One small block serves two jobs on a lifting axis, two pieces for each. 240 a year.

Distances are from the face that it stands on.
- On the slide it meets a shock absorber. The button is 25 mm across, its axis 40 mm out, and it pushes with 5.5 kN along the lift.
- There the column's wall is 67 mm out, and a guide block begins 45 mm to one side of the absorber's axis.
- On the column's back it is a ledge for the counterweight while the chains are off. The counterweight's near face is 49 mm out, and each ledge carries 1.1 kN.
- Both base plates are steel, and the block is never taken off.

The absorber's button reaches 52.5 mm out and the opposite wall stands at 67 mm, so I make the block 58 mm long. That covers the whole button and leaves 9 mm to the wall. On the column the same length puts 9 mm of ledge under the counterweight.

The hard case is the absorber: 5.5 kN at 40 mm is 220 N m at the root. A section 60 mm wide and 20 mm thick takes it at 55 MPa. At 10 mm thick it would be 220 MPa, almost the yield of S235.

At 60 mm wide it reaches 30 mm to each side of the axis and stays 15 mm clear of the guide block. It has no holes, as it is welded on. The shop saws it from flat bar and paints it.

The part in build123d (millimetres):

```python
"""Striker, drawn lying down: it stands on its end at x = 29, and absorber or counterweight meets its face at z = 20."""

from build123d import *

Z = Vector(0, 0, 1)
LOW = (Align.CENTER, Align.CENTER, Align.MIN)
COUNTERBORE = {5: 9.5, 6: 11, 8: 15, 10: 18}
STOP_T = 20
STRIKER_W, STRIKER_H = 60, 58


def at(point, up=Z, ahead=None):
    """A place whose z points up and whose x points ahead."""
    return Plane(origin=point, x_dir=ahead, z_dir=up).location


def pilot_hole(holes):
    """The drill that goes ahead of tap or reamer, and how deep its full diameter runs in a blind hole."""
    if holes.kind == "tap":
        return round(holes.d - holes.pitch + 0.01, 1), holes.depth + 2 * holes.pitch
    if holes.kind == "ream":
        return round(holes.d) - (0.2 if holes.d <= 13 else 0.5), holes.depth + 0.5
    return holes.d, holes.depth


def drill(patterns):
    """Cuts patterns of holes in the piece that is being built."""
    for holes in patterns.values():
        mouths = [at(point, holes.along) for point in holes.points]
        with Locations(*mouths):
            Cylinder(holes.d / 2, holes.depth, align=LOW, mode=Mode.SUBTRACT)
            if holes.sink:
                Cylinder(COUNTERBORE[holes.screw] / 2, holes.sink, align=LOW, mode=Mode.SUBTRACT)
            if holes.lead:
                Cone(holes.d / 2 + holes.lead, holes.d / 2 - holes.lead, 2 * holes.lead, align=LOW, mode=Mode.SUBTRACT)
        if not holes.through:
            d, depth = pilot_hole(holes)
            with Locations(*mouths):
                Cylinder(d / 2, depth, align=LOW, mode=Mode.SUBTRACT)
            with Locations(*[mouth * Pos(0, 0, depth) for mouth in mouths]):
                Cone(d / 2, 0, 0.3 * d, align=LOW, mode=Mode.SUBTRACT)


length = STRIKER_H
width = STRIKER_W
height = STOP_T
holes = None

with BuildPart() as bar:
    Box(length, width, height, align=LOW)
    drill(holes or {})

result = bar.part
```
